- Job: close the front half of a round robot base against knocks and mop water. Heights are from the floor, bearings from straight ahead and positive toward the robot's left, radii from the robot's axis.
- Four threaded brackets stand at radius 243, height 100, bearings ±20° and ±85°.
- Three floor sensors look out at height 104, bearings 0° and ±50°; each needs an 18 mm view.
- A rubber band, 32 high and 3 thick, lies round the fixings from height 88 to 120 and must not stand proud.
- A bumper strip with an inner radius of 250 covers heights 54 to 80 over ±56°. Its lead enters at bearing 14°, height 76.
- A light strip has its foot under the lower edge, at height 36 and radius 245, and its fin is stuck to the inside up to height 43.5.
- The body cover starts at height 158, radius 250. A matching rear cover meets this one at ±90°.
- 300 a year.

The bumper needs a smooth seat at radius 250 and the band needs a recess, all on a light cover with no structural load. At 300 a year I vacuum-form it in ABS, from 5 mm sheet down to a 3 mm wall, then drill it in a jig and paint it.

The recess lies at radius 246. With the 3 mm band in it, the surface is 1 mm below the skirt. A full ring would be locked on its form by this groove; a half ring draws off straight forward.

The lower edge tapers in from 250 to 245 for the light strip. Four 4.5 mm holes take the bracket screws inside the recess, three 18 mm holes serve the sensors, and one of 6 mm passes the bumper's lead. The top stops at 157 and the sides 0.5 mm short of the middle plane, which leaves 1 mm seams all round.

The model, in build123d:

```python
"""Front skirt. Straight ahead is -x, the robot's left is -y, and the floor is z = 0."""

import math
from build123d import *

WALL = 3  # vacuum-formed ABS
SEAM = 1
BASE_R = 250
SKIRT_Z = 36
SHELL_Z = 158
BAND_Z = 88
BAND_H = 32
BAND_R = 246
WINDOWS, WINDOW_Z, WINDOW_D = (-50, 0, 50), 104, 18  # the floor sensors look out through skirt and band
SKIRT = [(BASE_R - 5, SKIRT_Z, 0), (BASE_R, SKIRT_Z + 11, 15), (BASE_R, BAND_Z - 5, 4), (BAND_R, BAND_Z - 1, 1),
         (BAND_R, BAND_Z + BAND_H + 1, 1), (BASE_R, BAND_Z + BAND_H + 5, 4), (BASE_R, SHELL_Z - SEAM, 0)]
BRACKET_HOLE = 24  # cover screws stand this far from the foot of their bracket
BASE_SCREWS = (-85, -20, 20, 85)
CONTACT_Z, CONTACT_Y, CONTACT_D = 141, 25, 18
SWITCH_AT, SWITCH_HOLE = 205, 16.2
BUMPER_LEAD, BUMPER_LEAD_Z = 14, 76  # a bumper's lead: bearing from its middle and height
PLATE_T = 6
FLOOR_Z, DECK_Z, SHELF_Z, TOP_Z = 70, 185, 326, 922
FLOOR_TOP, DECK_TOP, SHELF_TOP, TOP_TOP = (z + PLATE_T for z in (FLOOR_Z, DECK_Z, SHELF_Z, TOP_Z))
SKIRT_SCREW_Z = FLOOR_TOP + BRACKET_HOLE


def facing(bearing, r=0, z=0):
    """Upright, with x pointing outward at that bearing."""
    return Rot(0, 0, 180 + bearing) * Pos(r, 0, z)


def outward(bearing, r, z):
    """With z pointing outward at that bearing, and y up."""
    return facing(bearing, r, z) * Plane.YZ.location


def nearest(shapes, *point):
    return shapes.sort_by_distance(Vector(*point))[0]


def inset(outline, wall):
    """The outline of a round cover, a wall further in."""
    ways = [math.atan2(b[1] - a[1], b[0] - a[0]) for a, b in zip(outline, outline[1:])]
    rows = []
    for (r, z, blend), a, b in zip(outline, ways[:1] + ways, ways + ways[-1:]):
        if a == b and r:
            rows.append((r - wall / math.sin(a), z, 0))
        else:
            reach, way = wall / math.cos((b - a) / 2), (a + b) / 2
            rows.append((r and r - reach * math.sin(way), z + reach * math.cos(way), blend and blend - math.copysign(wall, b - a)))
    return rows


def turned(outline):
    """A solid about z through (radius, height) or (radius, height, blend radius)."""
    with BuildPart() as body:
        with BuildSketch(Plane.XZ) as half:
            Polygon(*[row[:2] for row in outline], align=None)
            for r, z, *blend in outline:
                if any(blend):
                    fillet(nearest(half.vertices(), r, z), blend[0])
        revolve(half.sketch, Axis.Z)
    return body.part


def spun(outline, wall=0):
    """The solid body of a round cover or, with a wall, the room in it."""
    rows = inset(outline, wall)
    return turned([(0, rows[0][1])] * bool(rows[0][0]) + rows + [(0, rows[-1][1])] * bool(rows[-1][0]))


def half_cover(outline, bearing):
    # Front and rear halves meet in a seam on each side
    with BuildPart() as half:
        add(spun(outline))
        add(spun(outline, WALL), mode=Mode.SUBTRACT)
        split(bisect_by=Plane(outward(bearing, SEAM / 2, 0)))
    return half.part


def skirt_holes(middle):
    """Place and diameter of each hole in a skirt."""
    holes = [(outward(middle + b, BAND_R, SKIRT_SCREW_Z), 4.5) for b in BASE_SCREWS]
    holes.append((outward(middle + BUMPER_LEAD, BASE_R, BUMPER_LEAD_Z), 6))
    holes += [(outward(middle + b, BAND_R, WINDOW_Z), WINDOW_D) for b in WINDOWS]
    if middle:
        holes += [(outward(middle, BASE_R, CONTACT_Z) * Pos(y, 0, 0), CONTACT_D + 2) for y in (-CONTACT_Y, CONTACT_Y)]
        holes.append((outward(SWITCH_AT, BASE_R, CONTACT_Z), SWITCH_HOLE))
    return holes


def drills(holes):
    return [place * Solid.make_cylinder(d / 2, 20, Plane.XY.offset(-12)) for place, d in holes]


with BuildPart() as skirt:
    add(half_cover(SKIRT, 0))
    add(drills(skirt_holes(0)), mode=Mode.SUBTRACT)

result = skirt.part
```
